- Two of these join the upper and lower bars of a tilting fork frame; 600 a year.
- Datum: midway between the bars, on the post's own centreline, 278 mm from the truck's middle.
- Bars: steel, 30 mm thick front to back. Their facing edges lie 103.5 mm above and below the datum.
- Load: up to 890 Nm of bending at the joints, front to back, reversing as loads are picked up and set down.
- Forks slide along the front of the bars, so nothing may stand ahead of them. Mast rails pass 32 mm behind, and a sensor on one of them 23 mm.
- On the face toward the truck's middle sits a tilt sensor on the left (M5 screws at ±22 mm) or a sensor hub on the right (M5 screws at ±87 mm).

The post bends front to back, but nothing may stand ahead of the bars, and I keep to their 30 mm depth so that each end is a plain butt joint. Width has to supply the strength. At 45 mm the section modulus is 45 × 30² / 6 = 6,750 mm³, and 890 Nm gives 132 MPa. S355 flat bar, sawn to 207 mm, fills the gap between the bars.

The stress is highest right at the joints and it reverses, so a fillet with an unfused root would be the place to crack. Each end therefore gets a double bevel of 13 mm, which leaves a 4 mm land. The butt seam goes right through and is dressed flush for the forks.

Four M5 threads, 12 mm deep, stand in the inner face at ±22 and ±87 mm. They lie at mid-depth, where bending stress is least. With both patterns in every post, one part turned over serves left and right.

The model, in CadQuery:

```python
"""Frame post. X runs forward, Y to the left, Z up. The origin is level with the brief's datum, but in the truck's middle: 278 to the right of the post's centreline and 62 behind it.
Drawn for the left side; turned over about X, it is the right one. Each end has a double bevel for a butt seam that goes right through, fills it and is dressed flush"""

import math
import cadquery as cq

SIDES = (-1, 1)
PITCH = {3: 0.5, 4: 0.7, 5: 0.8, 6: 1, 8: 1.25, 10: 1.5, 12: 1.75, 16: 2, 18: 1.5, 20: 2.5}  # M18 is the fine port thread of ISO 9974
HUB_SCREW = 87
BAR_X = (47, 77)
BAR_H = 100
BAR_LOW = 2077
BAR_TOP = 2484
FRAME_POST_Y = (255.5, 300.5)
FRAME_POST_Z = (BAR_LOW + BAR_H, BAR_TOP - BAR_H)
TILT_SENSOR_SCREW = 22
FRAME_POST_BEVEL = 13


def middle(span):
    return (span[0] + span[1]) / 2


def size(span):
    return span[1] - span[0]


def tap(body, spots, d, depth):
    """Blind threads, drilled three pitches deeper."""
    drill = round(d - PITCH[d], 1)
    drilled = depth + math.ceil(3 * PITCH[d])
    hole = (
        cq.Workplane("XY")
        .polyline([
            (0, 0),
            (d / 2, 0),
            (d / 2, depth),
            (drill / 2, depth),
            (drill / 2, drilled),
            (0, drilled + 0.3 * drill),
        ])
        .close()
        .revolve(360, (0, 0), (0, 1))
    )
    for spot in spots:
        body = body.cut(hole.translate(spot))
    return body


part = (
    cq.Workplane("XY", origin=(middle(BAR_X), middle(FRAME_POST_Y), 0))
    .box(size(BAR_X), size(FRAME_POST_Y), size(FRAME_POST_Z))
    .edges("|Y")
    .chamfer(FRAME_POST_BEVEL)
)
part = tap(part, [(middle(BAR_X), FRAME_POST_Y[0], s * z) for s in SIDES for z in (TILT_SENSOR_SCREW, HUB_SCREW)], 5, 12)

result = part
```
